Inside a servo motor, one piece has to clamp the front bearing's outer ring and carry the holding brake behind it. Take the rear face of that ring as z = 0, rearwards positive. The ring is 90 mm outside, in a hub 118 mm across whose end face stands at z = 2.8; four M5 screws come through the hub from the front on a 105 mm circle, with tips at z = 9. The brake's body has a 66 mm bore, seats at z = 10 and has four M4 threads on a 76 mm circle, at 45° to the M5 screws. Its air gap is only 0.3 mm and it holds 14 Nm. A 48 mm shaft turns through the middle, and 300 are needed a year.

Two centred faces on one axis make this a turned part, in free-cutting 11SMnPb30, blackened. Steel holds the M5 threads in a thin flange: 6 mm of each screw engages.

- In front, an 89.95 mm spigot, 3 mm long, enters the bearing's bore in the hub. The hub's face stands at 2.8, so the flange stays 0.2 mm off it and the screws' force goes into the bearing ring.
- An 80 mm relief, 1.5 deep, keeps the cap off the bearing's seal, so only the ring is touched.
- At the back, a 65.95 mm pilot, 2 mm high, centres the brake on the seat at z = 10.
- The M4 screws go in from the front. Their heads sit in counterbores that end at z = 6, clear of the bearing.
- The 52 mm bore leaves 2 mm round the shaft.

CAD program (CadQuery, mm):

```python
"""Bearing cap. Clamps the front bearing's outer ring, and carries the brake on its back."""

import cadquery as cq

CLEAR = {2.5: 2.9, 3: 3.4, 4: 4.5, 5: 5.5, 8: 9, 12: 14}
COUNTERBORE = {4: 8, 5: 10, 8: 15}
LEAD = 0.5  # lead-in chamfer of seats and spigots
SPIGOT_PLAY = 0.05
FRONT_BEARING = (40, 90, 23)
RELIEF_D = 80
CAP_D = 118
CAP_SPIGOT = 3
CAP_T = 10
CAP_PILOT = 2
CAP_BORE = 52
CAP_RELIEF = 1.5
CAP_M = 5
CAP_PCD = 105
BRAKE_BORE = 66
BRAKE_M, BRAKE_PCD, BRAKE_SINK = 4, 76, 6


def section(points):
    """Half the section of a round piece, as (radius, z)."""
    return cq.Workplane("XZ").polyline(points).close()


CAP_SPIGOT_R, CAP_PILOT_R = (FRONT_BEARING[1] - SPIGOT_PLAY) / 2, (BRAKE_BORE - SPIGOT_PLAY) / 2
CAP_FRONT = [(CAP_SPIGOT_R - LEAD, 0), (CAP_SPIGOT_R, LEAD), (CAP_SPIGOT_R, CAP_SPIGOT), (CAP_D / 2 - LEAD, CAP_SPIGOT), (CAP_D / 2, CAP_SPIGOT + LEAD)]
CAP_BACK = [(CAP_PILOT_R - LEAD, CAP_T + CAP_PILOT), (CAP_PILOT_R, CAP_T + CAP_PILOT - LEAD), (CAP_PILOT_R, CAP_T), (CAP_D / 2 - LEAD, CAP_T), (CAP_D / 2, CAP_T - LEAD)]
CAP_INSIDE = [(RELIEF_D / 2, 0), (RELIEF_D / 2, CAP_RELIEF), (CAP_BORE / 2, CAP_RELIEF), (CAP_BORE / 2, CAP_T + CAP_PILOT)]

cap = (
    section([*CAP_FRONT, *CAP_BACK[::-1], *CAP_INSIDE[::-1]])
    .revolve(360, (0, 0, 0), (0, 1, 0))
    .faces("<Z")
    .workplane(origin=(0, 0, 0))
    .polarArray(CAP_PCD / 2, 0, 360, 4)
    .hole(CAP_M)
    .faces("<Z")
    .workplane(origin=(0, 0, 0))
    .polarArray(BRAKE_PCD / 2, 45, 360, 4)
    .cboreHole(CLEAR[BRAKE_M], COUNTERBORE[BRAKE_M], BRAKE_SINK)
)

result = cap
```
